Close a toy's gear frame and carry two cranks on it. x is left, y rearward, z up from the floor under the waist axis.

Frame rim: z 28.85, corners (-41,-30.7) (1.9,-30.7) (1.9,-50.7) (29.3,-50.7) (32.2,-47) (39.7,-47) (41,-45.6) (41,-12.7) (20.3,-12.7) (20.3,-17.3) (-41,-17.3). Inner corners: (-38.4,-29.1) (-38.4,-18.9) (22.3,-14.3). Screws, 2.6 mm: (-35,-13.8) (36,-9.2) (-1.7,-46.3).

Two 2 mm pins lie half in the rim: y -24, x 20–40; y -35.6, x 30–40. They carry 18.75 mm gears, x 31.5–37, and a 6.25 mm pinion, y -24, x 23.8–31.5, which drives a crown wheel above.

Cranks: 32 mm gears, x ±15.05, y -24, 96 rpm; spigots 5.0 mm at z 23.8, 5.2 at 33.65. Left, acetal: crown wheel beneath it, underside z 32.25, bore 8.14, teeth 11.7–13.7 mm from its axis and down to z 31.15; crank cap 8.5 mm inside, roof z 39.5; 9.2 mm spring below; 13 N sideways at z 44. Right, nylon: underside z 33.65; for assembly, a pin through 1.8 mm holes in it and the lid at (-3.55,-24) sets both cranks.

100,000 yearly.

One crank is acetal and the other nylon, so I mould the lid in ABS and neither runs in its own material. The plate is 2 mm thick, with three pegs that drop into the frame's inner corners.

The 13 N load decides the left bearing. A sleeve 7.8 mm across at its top rises through the crown wheel to z 39.2 and guides the spigot over 14.5 mm. With 0.14 mm of play the crown wheel can tip on the edge of its 10 mm seat, and its rim can lift only 0.14 / 14.5 × (13.7 + 5) = 0.18 mm. The teeth overlap by 0.8 mm, so it stays in mesh. Bending at the sleeve's root is at most 13 N × 11.8 mm / 39 mm³ = 4 MPa. A 22 mm pad, 1 mm thicker, and a web toward the nearest screw stiffen the plate below it.

The bores widen upward with the spigots' taper, which also gives the core its draft. A hood 1.3 mm thick clears the two large gears by 0.4 mm. It is open toward the crown wheel, and a window beside it lets the pinion through.

The part in build123d (millimetres):

```python
"""Gearbox lid. ABS, so that neither crank runs in its own material. Its sleeves are greased. The 13 N act 12 mm above the left one's middle, so it bears 0.17 × (1 + 6 × 12 / 14.5) = 1 MPa at its top; the spigots run at 0.03 m/s.
The long sleeve, the pad and the web keep the waist crank (the left one) upright, and so the crown wheel in mesh, when the torso is held."""

import math
from build123d import *

THIN = 1.5
DRAFT, LEAST_DRAFT = 0.7, 0.56  # degrees
SHUT_OFF = 3  # degrees, where a mould's halves shut on each other
PLAY = 0.15  # a side, between mouldings
CLEAR_D = 2.9
WHEEL_D = 35
AXLE_Y = -24
AXLE_Z = WHEEL_D / 2
END_FLOAT = 0.4  # of a wheel or crank along its bearing
RUNNING = 0.14
MODULE = 0.5
PINION_TEETH = 10
WHEEL_TEETH = 36
OUTPUT_TEETH = 35
SPREAD = 0.1  # added to each centre distance
STAGE = MODULE * (PINION_TEETH + WHEEL_TEETH) / 2 + SPREAD
PIN_D, PIN_Z = 2, AXLE_Z + MODULE * (PINION_TEETH + OUTPUT_TEETH) / 2 + SPREAD  # both gear pins lie in the frame's rim
FIRST_Y = AXLE_Y - STAGE
SECOND_X = 31.5
CROSS_WALL, MOTOR_WALL, END_WALL = (20.3, 22.3), (28.7, 30.9), (38.4, 41)  # x
FRAME_PLAN = [(-41, -30.7), (1.9, -30.7), (1.9, -50.7), (29.3, -50.7), (32.2, -47),
              (39.7, -47), (41, -45.6), (41, -12.7), (20.3, -12.7), (20.3, -17.3), (-41, -17.3)]
LID = 2  # thickness
LID_PAD_D, LID_PAD = 22, 1  # it is so much thicker under the crown wheel
LID_WEB = [(2, -18), (11, -9), (34, -7), (34, -13.5), (21, -13.5), (21, -18)]  # ties the pad to the nearest screw
HOOD_X = (31.1, 39.6)
HOOD_R = 9.8
GEAR_PINS = [(AXLE_Y, 20, 20), (FIRST_Y, 30, 10)]  # y, first x, length
GEARBOX_SCREWS = [(-35, -13.8), (36, -9.2), (-1.7, -46.3)]
LID_PEGS = [(-37.1, -27.8), (-37.1, -20.2), (23.6, -15.6)]
CRANK_MODULE = 1
CRANK_TEETH = 30
CRANK_SPIGOT_D, SPIGOT_TAPER = 5.2, 0.01  # at the crank's plate; of its radius, per mm
CRANK_X = CRANK_MODULE * CRANK_TEETH / 2 + SPREAD / 2
CROWN_Z, CROWN_HUB = PIN_Z + 3.4, 1.4  # underside of the crown wheel, and its thickness
CRANK_FOOT = 23.8
CRANK_Z = CROWN_Z + CROWN_HUB
TOWER_D, TOWER_TOP = 7.8, 39.2  # the waist crank's sleeve rises through the crown wheel, to just under the crank pin's load
CROWN_SEAT_D = 10
CROWN_RAMP_DEPTH = 0.5
CROWN_SPRING_D = 9.2
TIMING_R, TIMING_D = 11.5, 1.8  # a hole in each crank; at home they face each other
LEAST_SLOPE = math.tan(math.radians(LEAST_DRAFT))


def cut(*tools):
    add([*tools], mode=Mode.SUBTRACT)


def peg(root, tip, d, draft=DRAFT):
    """A round boss, pin or hole that is d across at its tip and grows toward its root."""
    way = Vector(tip) - Vector(root)
    place = Plane(root, z_dir=way)
    if not draft:
        return Solid.make_cylinder(d / 2, way.length, place)
    return Solid.make_cone(d / 2 + way.length * math.tan(math.radians(draft)), d / 2, way.length, place)


def block(xs, ys, zs, tip=None, draft=DRAFT):
    """A box. With tip ("+Z", "-Y" ...) it is a drafted rib or pocket whose sizes hold at that end."""
    spans = [sorted(span) for span in (xs, ys, zs)]
    if tip is None:
        return Solid.make_box(*(b - a for a, b in spans), Plane([a for a, _ in spans]))
    k = "XYZ".index(tip[1])
    ends = spans[k][:: 1 if tip[0] == "+" else -1]
    (u0, u1), (v0, v1) = spans[k - 2], spans[k - 1]
    rims = []
    for w, g in zip(ends, (abs(ends[1] - ends[0]) * math.tan(math.radians(draft)), 0)):
        corners = [(w, u0 - g, v0 - g), (w, u1 + g, v0 - g), (w, u1 + g, v1 + g), (w, u0 - g, v1 + g)]
        rims.append(Wire.make_polygon([c[-k:] + c[:-k] for c in corners]))
    return Solid.make_loft(rims, ruled=True)


def about(middle, half):
    return middle - half, middle + half


ALL = about(0, 200)


def straight(corners):
    """The runs of an outline whose sides are all straight."""
    return [[a, b] for a, b in zip(corners, [*corners[1:], corners[0]])]


def outline(runs, plane, height, grow=0.0):
    """A closed outline of straight or smooth runs, so high above the plane and grown so much all round."""
    corners = [Vector(p) for run in runs for p in run[:-1]]
    around = list(zip([corners[-1], *corners], corners, [*corners[1:], corners[0]]))
    hand = math.copysign(1, sum(b.cross(c).Z for _, b, c in around))
    points = []
    for a, b, c in around:
        before, after = ((q - p).normalized().cross(Vector(0, 0, hand)) for p, q in ((a, b), (b, c)))
        points.append(plane.from_local_coords(b + (before + after) * (grow / (1 + before.dot(after))) + Vector(0, 0, height)))
    points, edges = points + points[:1], []
    for run in runs:
        own, points = points[: len(run)], points[len(run) - 1 :]
        steps = [math.dist(p, q) for p, q in zip(run, run[1:])]
        knots = [sum(steps[:k]) for k in range(len(run))]
        if len(runs) == 1:
            edges.append(Edge.make_spline(own[:-1], periodic=True, parameters=knots))
        else:
            edges.append(Edge.make_line(*own) if len(own) == 2 else Edge.make_spline(own, parameters=knots))
    return Wire(edges)


def prism(runs, plane, root, tip, grow=0.0, draft=DRAFT):
    """An outline drawn from root to tip along the plane's normal; its sizes hold at the tip."""
    if not draft:
        return Solid.extrude(Face(outline(runs, plane, root, grow)), plane.z_dir * (tip - root))
    more = abs(tip - root) * math.tan(math.radians(draft))
    return Solid.make_loft([outline(runs, plane, root, grow + more), outline(runs, plane, tip, grow)], ruled=True)


def turned(profile, place=Plane.XY):
    """A body of revolution about the plane's normal, from its (radius, height) corners; a third size rounds its corner."""
    corners = [place.from_local_coords((r, 0, z)) for r, z, *_ in profile]
    face = Face(Wire.make_polygon(corners))
    for corner, (_, _, *radius) in zip(corners, profile):
        if radius:
            face = face.fillet_2d(*radius, face.vertices().sort_by_distance(corner)[:1])
    return Solid.revolve(face, 360, Axis(place.origin, place.z_dir))


def bore(d, start, end, lead=0.3, waist=None):
    """A hole along z with a lead-in at each end. A long one has draft, each way from its waist."""
    low, high = (d / 2 + (0 if waist is None else abs(z - waist) * LEAST_SLOPE) for z in (start, end))
    middle = [] if waist is None else [(d / 2, waist)]
    return turned([(0, start - 0.2), (low + lead + 0.2, start - 0.2), (low, start + lead),
                   *middle, (high, end - lead), (high + lead + 0.2, end + 0.2), (0, end + 0.2)])


EAR_Z = PIN_Z - THIN


def ears(z, thickness):
    """The tabs by which lid and frame are screwed to the toy's floor, each reaching back over the frame's wall."""
    reaches = ((0, -4.2), (0, -4.2), (4.3, 0))
    tabs = [Pos(x + u / 2, y + v / 2, z) * Rot(0, 0, 90 if v else 0) * Solid.make_box(abs(u + v), 6, thickness, Plane((-abs(u + v) / 2, -3, 0)))
            for (x, y), (u, v) in zip(GEARBOX_SCREWS, reaches)]
    return tabs + [peg((x, y, z), (x, y, z + thickness), 6, 0) for x, y in GEARBOX_SCREWS]


def pin_seats():
    return [peg((x - 0.1, y, PIN_Z), (x + length + 0.1, y, PIN_Z), PIN_D + 0.04, 0) for y, x, length in GEAR_PINS]


def gearbox_holes():
    return [peg((x, y, EAR_Z - 1), (x, y, PIN_Z + LID + 1), CLEAR_D, 0) for x, y in GEARBOX_SCREWS]


def hood(r, xs):
    """The roof over the two large wheels, or the room under it."""
    roof = Solid.extrude(Face(Wire([
        Edge.make_three_point_arc((0, FIRST_Y + r * 0.02, r), (0, FIRST_Y - r * 0.7, r * 0.714), (0, FIRST_Y - r, 0.3)),
        Edge.make_line((0, FIRST_Y - r, 0.3), (0, FIRST_Y - r, -1)),
        Edge.make_line((0, FIRST_Y - r, -1), (0, AXLE_Y + r, -1)), Edge.make_line((0, AXLE_Y + r, -1), (0, AXLE_Y + r, 0.3)),
        Edge.make_three_point_arc((0, AXLE_Y + r, 0.3), (0, AXLE_Y + r * 0.7, r * 0.714), (0, AXLE_Y - r * 0.02, r)),
        Edge.make_line((0, AXLE_Y - r * 0.02, r), (0, FIRST_Y + r * 0.02, r))])), (50, 0, 0))
    return Pos(0, 0, PIN_Z) * roof & block(xs, ALL, (PIN_Z - 2, PIN_Z + r + 1), "+Z")


def hood_mouth(x):
    """All that lies outboard of the hood's open end, which leans out from x at the lid's underside."""
    return block((x, 99), ALL, (PIN_Z, 60), "-Z", -SHUT_OFF)


SLEEVES = {1: (CRANK_FOOT + END_FLOAT + CROWN_RAMP_DEPTH, TOWER_TOP), -1: (CRANK_FOOT + END_FLOAT, CRANK_Z)}  # foot and top of each crank's bearing
SLEEVE_PLAY = {1: RUNNING, -1: 0.23}  # on the diameter
SLEEVE_SEATS = {1: (CROWN_Z, CROWN_SEAT_D), -1: (CRANK_Z, CRANK_SPIGOT_D + 3.4)}  # height and diameter of the face that each wheel lies on
TOWER_ROOT_D = TOWER_D + 2 * (TOWER_TOP - CROWN_Z) * LEAST_SLOPE


def spigot_radius(z):
    return CRANK_SPIGOT_D / 2 + (z - CRANK_Z) * SPIGOT_TAPER


with BuildPart() as lid:
    add(prism(straight(FRAME_PLAN), Plane.XY, PIN_Z, PIN_Z + LID, draft=0))
    add(ears(PIN_Z, LID))
    add(hood(HOOD_R + 1.3, HOOD_X) & hood_mouth(HOOD_X[0]) & block(ALL, ALL, (PIN_Z + 1, 99)))
    add(prism(straight(LID_WEB), Plane.XY, PIN_Z, PIN_Z + LID, draft=0))
    add(peg((CRANK_X, AXLE_Y, PIN_Z + LID), (CRANK_X, AXLE_Y, PIN_Z + LID + LID_PAD), LID_PAD_D, 10))
    add(turned([(0, CROWN_Z - 1), (TOWER_ROOT_D / 2, CROWN_Z - 1), (TOWER_ROOT_D / 2, CROWN_Z), (TOWER_D / 2, TOWER_TOP - 0.3),
                (TOWER_D / 2 - 0.3, TOWER_TOP), (0, TOWER_TOP)], Plane((CRANK_X, AXLE_Y, 0))))
    for s, (foot, top) in SLEEVES.items():
        add([peg((s * CRANK_X, AXLE_Y, PIN_Z + 1), (s * CRANK_X, AXLE_Y, z), d) for z, d in ((foot, CROWN_SPRING_D - 1.8), SLEEVE_SEATS[s])])
        cut(Pos(s * CRANK_X, AXLE_Y) * bore(2 * spigot_radius(foot + 0.6) + SLEEVE_PLAY[s], foot, top, 0.2, waist=foot + 0.6))
    cut(peg((TIMING_R - CRANK_X, AXLE_Y, PIN_Z - 1), (TIMING_R - CRANK_X, AXLE_Y, PIN_Z + LID + 1), TIMING_D, 0))  # a pin holds the cranks at home
    add([turned([(0, 1), (1.2, 1), (1.2, -1.4), (0.8, -1.9), (0, -1.9)], Plane((x, y, PIN_Z))) for x, y in LID_PEGS])
    cut(hood(HOOD_R, (MOTOR_WALL[1] + PLAY, END_WALL[0] - 0.1)))
    cut(block((CROSS_WALL[1], SECOND_X), about(AXLE_Y, 3.6), (PIN_Z - 1, CROWN_Z))
        - block((MOTOR_WALL[1] + 0.3, 99), ALL, (PIN_Z + LID, 99)))  # the second pinion reaches the crown wheel here
    cut(*pin_seats(), *gearbox_holes())

result = lid.part
```
